A pad that presses on carton lids swivels on a 10 mm pin, and two of these pieces hang it there, one at each side. The pin's axis lies 33 mm above the pad's plate. Each piece turns on the pin in a dry bush, 12 mm outside and 8 mm long, and is held from below by two M5 screws, 20 mm to either side of the pin. Measured from the pad's middle along the pin, a lever's face lies at 33.5 mm and the pin's head at 42 mm. The pair carries 590 N. With two to a gripper, 600 are needed a year.

Each piece carries 295 N, so the bush and the screws set its sizes, not strength. It is laser-cut from 8 mm 6061 plate. That is the bush's length, and it leaves 0.5 mm of play beside the lever.

The outline is a 70 mm foot, 8 mm high at its ends, that narrows to an ear of 13 mm radius round the pin. The ear keeps 7 mm of metal round the bush. The wide foot gives the two screws a spread of 40 mm, which takes the tilting moment when a carton drags the pad forward or back.

The M5 threads are cut into the lower edge, 10 mm deep, with 1.5 mm of plate on each side. The bush seat is reamed after cutting. The bush sees 295 / (10 x 8) = 3.7 MPa.

CAD program (CadQuery, mm):

```python
"""Pad lug, lying flat: y is up, and z runs through its thickness.

x and y are measured from the middle of the robot's flange face, from which the gripper hangs. The pin is at (-5, -212), and the top of the pad's plate at y = -245.
"""

from math import acos, atan2, dist, pi, tan
import cadquery as cq

LEAD = 0.5
PITCH = {5: 0.8}
CORE = {m: round(m - pitch, 1) for m, pitch in PITCH.items()}  # tap drills
BRACKET_T = 8
PRESS_PIN = (-5, -212)
LEVER_R = 13
BUSH_OD = 12
PLATE_TOP = -245
PAD_LUG_W, PAD_LUG_X = 70, (PRESS_PIN[0] - 20, PRESS_PIN[0] + 20)

back, front = ((PRESS_PIN[0] + side * PAD_LUG_W / 2, PLATE_TOP + 8) for side in (-1, 1))

# The flanks touch the circle round the pin; a short flat closes the ear at the top.
touch = atan2(front[1] - PRESS_PIN[1], front[0] - PRESS_PIN[0]) + acos(LEVER_R / dist(front, PRESS_PIN))
reach = LEVER_R * tan((pi / 2 - touch) / 2)
ear_top = PRESS_PIN[1] + LEVER_R

lug = (
    cq.Workplane("XY")
    .polyline([
        (back[0], PLATE_TOP),
        (front[0], PLATE_TOP),
        front,
        (PRESS_PIN[0] + reach, ear_top),
        (PRESS_PIN[0] - reach, ear_top),
        back,
    ])
    .close()
    .extrude(BRACKET_T)
)
lug = lug.edges("|Z and (not <Y) and (not >Y)").fillet(5)
lug = lug.edges("|Z and >Y").fillet(LEVER_R - 0.1)

# A fitting bore with its lead-in.
lug = (
    lug.faces(">Z").workplane(origin=(*PRESS_PIN, BRACKET_T))
    .cskHole(BUSH_OD, BUSH_OD + 2 * LEAD, 90)
)

# Blind threads; the core hole runs three pitches further.
thread_at = [(x, 0) for x in PAD_LUG_X]
lug = (
    lug.faces("<Y").workplane(origin=(0, PLATE_TOP, BRACKET_T / 2))
    .pushPoints(thread_at).hole(5, 10)
    .pushPoints(thread_at).hole(CORE[5], 10 + 3 * PITCH[5])
)

result = lug
```
